- Uppermost and shortest leaf of a four-leaf spring in a prosthetic foot.
- Datum: the ankle pivot, x to the rear, with the sole level.
- The leaves below are 3.42, 3.42 and 2.66 mm thick and 44 mm wide. All four are clamped under a bracket, whose flat underside lies 31 mm below the pivot, by two M8 bolts at x = 28, y = ±11.5, and end at x = 42.
- The leaf just below is flat as far as x = 1, then bends down 11.5° toward the toe and ends at x = -51. A slip pad 0.5 mm thick lies between it and this one's tip.
- The clamped pack has to carry 170 N m at every step. 
- Damp inside the foot cover.
- 500 a year.

Three leaves alone have 362 mm⁴ and reach 170,000 x 1.71 / 362 = 803 MPa at the clamp, just over the 800 or so that hard 301 strip bears at every step. A fourth of 1.9 mm raises that to 388 mm⁴ and brings the thick leaves down to 750 MPa.

The help is needed only near the clamp, since the moment falls toward the toe. So the leaf runs 24 mm down the slope and ends 33 mm ahead of the pivot.

It is laser-cut from hard 301 strip, 44 mm wide, and rolled to 11.5° on a 39.5 mm inside radius. The bend starts at x = -1.5, 2.5 mm further forward than that of the leaf below. On an 11.5° slope this lifts it 0.5 mm, just the room for the pad.

The bolt holes are 8.4 mm. Corners are rounded, 16 mm at the heel and 7 at the tip, and paint keeps the damp off.

The model, in FreeCAD:

```python
"""Top blade."""

import math
import FreeCAD as App
import Part
from FreeCAD import Vector


def sin(angle):
    return math.sin(math.radians(angle))


CLEAR = {2: 2.4, 2.5: 2.9, 3: 3.4, 4: 4.5, 5: 5.5, 8: 8.4}
BLADE_W, BLADE_BEND_R, BLADE_CORNERS = 44, 30, (7, 16)
BLADE_SEAT = -31
BLADE_REAR = 42
BLADE_KNEE = 6
LEAVES, LEAF_PAD = [(3.42, 74), (2.66, 46), (1.9, 24)], (8, 30, 0.5)  # thickness and sloping length of the blades above the main one; each slides on a pad under its tip
MAIN_T = 3.42
MAIN_ANGLE = 11.5
BOLT_D = 8
HEEL_BOLTS = [(28, y) for y in (-11.5, 11.5)]


def strip_stations(rear, under, thickness, radius, runs):
    """Places along the underside of a rolled strip that runs toward -x: its start, both ends of each bend, its tip."""
    places = [App.Placement(Vector(rear, 0, under), App.Rotation())]
    for k, run in enumerate(runs):
        if k % 2:
            centre = Vector(0, 0, radius + thickness if run > 0 else -radius)
            step = App.Placement(Vector(0, 0, 0), App.Rotation(Vector(0, 1, 0), run), centre)
        else:
            step = App.Placement(Vector(-run, 0, 0), App.Rotation())
        places.append(places[-1] * step)
    return places


def strip_profile(sizes):
    """sizes: start, underside, thickness, inside radius, and its runs: straight, bend (up is positive), straight ..."""
    rear, under, thickness, radius, runs = sizes
    places = strip_stations(*sizes)
    sides = [[p.multVec(Vector(0, 0, z)) for p in places] for z in (0, thickness)]
    edges = []
    for z, side in zip((0, thickness), sides):
        for k, (a, b, run) in enumerate(zip(side, side[1:], runs)):
            if k % 2:
                halfway = strip_stations(rear, under, thickness, radius, runs[:k] + [run / 2])[-1]
                edges.append(Part.Arc(a, halfway.multVec(Vector(0, 0, z)), b).toShape())
            else:
                edges.append(Part.LineSegment(a, b).toShape())
    for end in (0, -1):
        edges.append(Part.LineSegment(sides[0][end], sides[1][end]).toShape())
    return Part.Face(Part.Wire(Part.sortEdges(edges)[0]))


MAIN_UNDER = BLADE_SEAT - MAIN_T - sum(thickness for thickness, _ in LEAVES)


def leaf(k):
    """The sizes of a blade above the main one. Each bends a little further forward than the one under it, which leaves room for its pad."""
    (thickness, run), below = LEAVES[k], MAIN_T + sum(t for t, _ in LEAVES[:k])
    return BLADE_REAR, MAIN_UNDER + below, thickness, BLADE_BEND_R + below, [BLADE_REAR - BLADE_KNEE + (k + 1) * LEAF_PAD[2] / sin(MAIN_ANGLE), -MAIN_ANGLE, run]


sizes = leaf(2)
holes = [(HEEL_BOLTS, CLEAR[BOLT_D])]

half = BLADE_W / 2
profile = strip_profile(sizes).translated(Vector(0, -half, 0))
part = profile.extrude(Vector(0, BLADE_W, 0))

# the short edges across the thickness are the corners of the rear and the tip
for way, r in ((1, BLADE_CORNERS[1]), (-1, BLADE_CORNERS[0])):
    corners = [e for e in part.Edges if abs(e.Length - sizes[2]) < 1e-4 and way * e.CenterOfMass.x > 0]
    part = part.makeFillet(r, corners)

for spots, d in holes:
    for x, y in spots:
        part = part.cut(Part.makeCylinder(d / 2, 80, Vector(x, y, -80)))

result = part
Part.show(result)
```
